- Pivot of one jaw in a subsea gripper, and a tie between the two side plates. 120 a year.
- Side plates: inner faces 63 mm apart, 4.76 mm thick, with 8.1 mm holes. Outside each lie a 3.04 mm cover and an M8 lock nut, 9.2 mm high.
- The jaw swings 38 degrees on bronze bushes made to suit the stud. The boss round them has a radius of 10.5 mm in the narrower jaw and 14 mm in the wider.
- Jaw plates are centred 24.8 mm from the middle in one jaw and 11.8 mm in the other; one stud design serves both.
- Load on either pivot: 3.1 kN with an even grip at the tips, 5.5 kN with a thin lug gripped close to the pivot. On the wider jaw's pivot: up to 12 kN in a stalled cut.
- Tightening the nuts must not pinch the jaw. Seawater and silt.

The narrower jaw decides the size, since its plates load the stud nearest the middle, 22 mm inboard of the side plates' middle. A stalled cut bends the other stud less, with 6 kN at 9 mm, or 54 Nm. A tip grip gives 1.55 kN × 22 mm = 34 Nm, or 128 MPa on the 13.94 mm body. The thin lug gives 61 Nm and about 230 MPa. That is above soft 316's yield, so the stud is made from bright-drawn bar. A 12 mm body would see 360 MPa. A thicker one would eat into the narrower jaw's boss, where a 16 mm bush leaves 2.5 mm of wall.

The body is exactly as long as the gap, 63 mm. The nuts clamp the side plates on its shoulders, and the jaw stays free however hard they are tightened.

The 8 mm ends are 19 mm long: 17 mm of plates and nut, and 2 mm to spare. They are turned first; then the body is centreless ground for the bushes.

The part in FreeCAD (millimetres):

```python
"""Cross stud."""

import FreeCAD as App
import Part
from FreeCAD import Vector

BLOCK_W = 63
STUD_D = 14
STUD_PLAY = 0.06
STUD_END = 19


def shaft(d, start, end, lead):
    return [(d - 2 * lead, start), (d, start + lead), (d, end - lead), (d - 2 * lead, end)]


def half_section(outside):
    inside = [(0, outside[0][1]), (0, outside[-1][1])]
    points = [Vector(d / 2, 0, z) for d, z in outside + inside[::-1]]
    return Part.Face(Part.makePolygon(points + points[:1]))


STUD_L = BLOCK_W + 2 * STUD_END
STUD_OUT = [
    (6.4, -STUD_L / 2),
    (8, 0.8 - STUD_L / 2),
    (8, -BLOCK_W / 2),
    *shaft(STUD_D - STUD_PLAY, -BLOCK_W / 2, BLOCK_W / 2, 0.3),
    (8, BLOCK_W / 2),
    (8, STUD_L / 2 - 0.8),
    (6.4, STUD_L / 2),
]

stud = half_section(STUD_OUT).revolve(Vector(0, 0, 0), Vector(0, 0, 1), 360)

result = stud
Part.show(result)
```
